The left arm of a shop robot needs a top cover, from the nose back over the battery. Measure x rearward from the drive axle, y outboard from the robot's middle, z from the floor.

The inner rail (y 318 to 321) has a top edge of radius 267.7 about x 360, z 250. It ends at z 260 behind; forward, it leaves the curve in a straight line that falls 15.6°. Stay 0.3 above it. The side panel's outside is at y 418, and turns the nose, at x -590, with radius 100. The nose cover reaches out to y 339 and back to x -195. Two upright tubes pass through at y 360: 35 across at x -285, and 32 at x -485. The cover must come off sideways past them. Brackets beneath hold it. Customers touch it. 50 a year.

The surface bends in one direction only: a flat slope that runs into a cylinder. One 2 mm sheet of aluminium 5052 can therefore be laser cut and rolled, with no press tool for 50 a year.

The inside radius is 268, which leaves the 0.3 over the rail. The sheet spans y 318 to 418, but ahead of x -194 its inner edge steps out to 340, 1 mm from the nose cover. The nose corner is cut as part of an ellipse on the slope, so that it has radius 100 seen from above.

Round holes would trap the cover on the tubes. I cut slots 39 and 36 wide, rounded about y 360 and open to the inner edge, so the cover slides off outboard. Measured level, the slope narrows them to 37.6 and 34.7, and the tilted sheet's thickness takes 0.5 more in front. That still leaves at least 0.7 round each tube. Cut edges are broken by 0.3 for hands.

The model, in build123d:

```python
"""Cover band left. It is drawn at +y and mirrored at the end: the robot's left is -y here, so the brief's y 318 to 418 becomes -318 to -418."""

import math
from build123d import *

LEFT, RIGHT = SIDES = (-1, 1)
SKIN = 2
PLATE = 3
EDGE_BREAK = 0.3  # on sheet that hands meet, and that is too large for the tumbler
NOSE_X = -590
HALF_WIDTH = 418
CORNER_R = 100
COVER_Z = 260
BAY_X, BAY_Y = -185, 318  # the front wall of the bay between the arms, and the rail's inner face
HUMP_X, HUMP_Z, HUMP_R, SLOPE = 360, 250, 270, 15.6
SEAM_Y = 340
WALL_IN = BAY_X - PLATE
MAST_X = -285
MAST_Y = 360
MAST_D = 35
BRACE_X = -485
BRACE_D = 32
COS, SIN = math.cos(math.radians(SLOPE)), math.sin(math.radians(SLOPE))
SLOPE_PLANE = Plane((HUMP_X - HUMP_R * SIN, 0, HUMP_Z + HUMP_R * COS), x_dir=(COS, 0, SIN), z_dir=(-SIN, 0, COS))


def patch(x0, x1, y0, y1, r=0, mode=Mode.ADD):
    """A rectangle by its limits, in the sketch that is open."""
    with Locations(((x0 + x1) / 2, (y0 + y1) / 2)):
        if r:
            RectangleRounded(abs(x1 - x0), abs(y1 - y0), r, mode=mode)
        else:
            Rectangle(abs(x1 - x0), abs(y1 - y0), mode=mode)


def break_edges(part, t, edge):
    """Breaks the cut edges on both faces of the sheet that is open; with no edge it stays as cut. Round holes would stay sharp, but this part has none."""
    if edge:
        cut = part.faces().filter_by(lambda f: 2 * f.area < t * sum(e.length for e in f.edges()))
        rims = set((part.faces() - cut).edges())
        chamfer(cut.edges().filter_by(lambda e: e in rims and not e.is_closed), edge)


def up_slope(x):
    return (x - SLOPE_PLANE.origin.X) / COS


def cover_plan(x1):
    """The covers' outline on their slope, from the nose back to x1."""
    corner = up_slope(NOSE_X + CORNER_R)
    with BuildSketch() as plan:
        patch(corner, up_slope(x1), -HALF_WIDTH, HALF_WIDTH)
        patch(up_slope(NOSE_X), corner, CORNER_R - HALF_WIDTH, HALF_WIDTH - CORNER_R)
        with Locations(*[(corner, s * (HALF_WIDTH - CORNER_R)) for s in SIDES]):
            Ellipse(CORNER_R / COS, CORNER_R)
    return plan.sketch


COVER_STEP_X = WALL_IN - 6
edge = EDGE_BREAK
side = LEFT
edge = edge

with BuildPart() as part:
    with BuildSketch(SLOPE_PLANE):
        add(cover_plan(SLOPE_PLANE.origin.X))
        patch(up_slope(NOSE_X) - 1, 0, -HALF_WIDTH, BAY_Y, mode=Mode.SUBTRACT)
        patch(up_slope(NOSE_X) - 1, up_slope(COVER_STEP_X), 0, SEAM_Y, mode=Mode.SUBTRACT)
        for x, d in ((MAST_X, MAST_D), (BRACE_X, BRACE_D)):  # open to the seam, so that the cover comes off past the mast
            with Locations((up_slope(x), MAST_Y - d)):
                SlotCenterToCenter(2 * d, d + 4, rotation=90, mode=Mode.SUBTRACT)
    extrude(amount=-SKIN)
    with BuildSketch(Plane(SLOPE_PLANE.origin, x_dir=(0, 1, 0), z_dir=SLOPE_PLANE.x_dir)):
        patch(BAY_Y, HALF_WIDTH, -SKIN, 0)
    revolve(axis=Axis((HUMP_X, 0, HUMP_Z), (0, 1, 0)), revolution_arc=90 + SLOPE - math.degrees(math.asin((COVER_Z - HUMP_Z) / HUMP_R)))
    break_edges(part, SKIN, edge)
    if side == LEFT:
        mirror(about=Plane.XZ, mode=Mode.REPLACE)

result = part.part
```
